This part passes the push of an exoskeleton's leg to the back of the wearer's thigh, which is up to 140 mm across, and holds the ends of a 25 mm strap that closes in front. It is fixed to the flat inner face of the leg's arm by two M4 screws, one 22 mm above and one 22 mm below the datum, which lies 268 mm above the knee axis. The knee drive's 35 N m arrives here as 130 N, and its 152 N m peak as 570 N, about 75 mm inward from that face; the inner side of the thigh must stay open for stepping in, and 40 are needed a year.

The band is a cantilever that starts at the arm and curls behind the thigh. I have it laser-cut from 7075 sheet and rolled to 75 mm outside radius, which leaves 144 mm inside.

It is 70 mm tall and 3.04 mm thick. The weakest section runs through the two screw holes, where 61 mm of width remain: 130 N × 75 mm over 94 mm³ is 104 MPa, and the peak gives about 455 MPa, still under the yield of 503.

The curve begins 10 mm behind the screws and turns through 118°. That reaches behind the thigh but leaves its inner side open, and a straight end of 22 mm follows for the strap's rivet. In front of the screws a flat run of 58 mm holds the other rivet, so the strap pulls from well forward.

Both rivets have 4.2 mm holes, 11 mm from the ends. The corners are rounded to 5 mm, as they lie next to clothing.

CAD program (CadQuery, mm):

```python
"""Thigh band. x = 0 is its front end, 58 mm in front of the screws, and X runs to the rear; y = 0 is at the datum's height; z = 0 lies on the arm's face, and Z points toward the thigh."""

import math
import cadquery as cq

CLEAR = {3: 3.4, 4: 4.5, 5: 5.5, 6: 6.6, 8: 8.4}
RIVET_HOLE = 4.2
OUTPUT_CUFF_HOLES = (-144, -100)

height = 70
radius = 75  # outside
behind = 10  # from the screws to where the curve begins
wrap = 118
thickness = 3.04
corner = 5
CUFF_FRONT, CUFF_TAIL, RIVET_EDGE = 58, 22, 11

run = CUFF_FRONT + behind
angle = math.radians(wrap)


def on_bend(r, a):
    """The point (x, z) of the bend at radius r, an angle a after its start."""
    return run + r * math.sin(a), radius - r * math.cos(a)


def tail_end(r):
    x, z = on_bend(r, angle)
    return x + CUFF_TAIL * math.cos(angle), z + CUFF_TAIL * math.sin(angle)


inside = radius - thickness
band = (
    cq.Workplane("XZ")
    .moveTo(0, 0)
    .lineTo(run, 0)
    .threePointArc(on_bend(radius, angle / 2), on_bend(radius, angle))
    .lineTo(*tail_end(radius))
    .lineTo(*tail_end(inside))
    .lineTo(*on_bend(inside, angle))
    .threePointArc(on_bend(inside, angle / 2), (run, thickness))
    .lineTo(0, thickness)
    .close()
    .extrude(height / 2, both=True)
)
band = band.faces("<X").edges("|Z").fillet(corner)
band = band.faces(">Z").edges("not |Y").fillet(corner)

# the arm's screws and the front rivet
low, high = OUTPUT_CUFF_HOLES
screws = [(CUFF_FRONT, way * (high - low) / 2) for way in (-1, 1)]
front = cq.Workplane("XY")
band = band.cut(front.pushPoints(screws).circle(CLEAR[4] / 2).extrude(thickness))
band = band.cut(front.center(RIVET_EDGE, 0).circle(RIVET_HOLE / 2).extrude(thickness))

# the rear rivet, square to the tail
x, z = on_bend(radius, angle)
tail = cq.Plane(
    origin=(x, 0, z),
    xDir=(math.cos(angle), 0, math.sin(angle)),
    normal=(-math.sin(angle), 0, math.cos(angle)),
)
rear_rivet = (
    cq.Workplane(tail)
    .center(CUFF_TAIL - RIVET_EDGE, 0)
    .circle(RIVET_HOLE / 2)
    .extrude(thickness)
)

result = band.cut(rear_rivet)
```
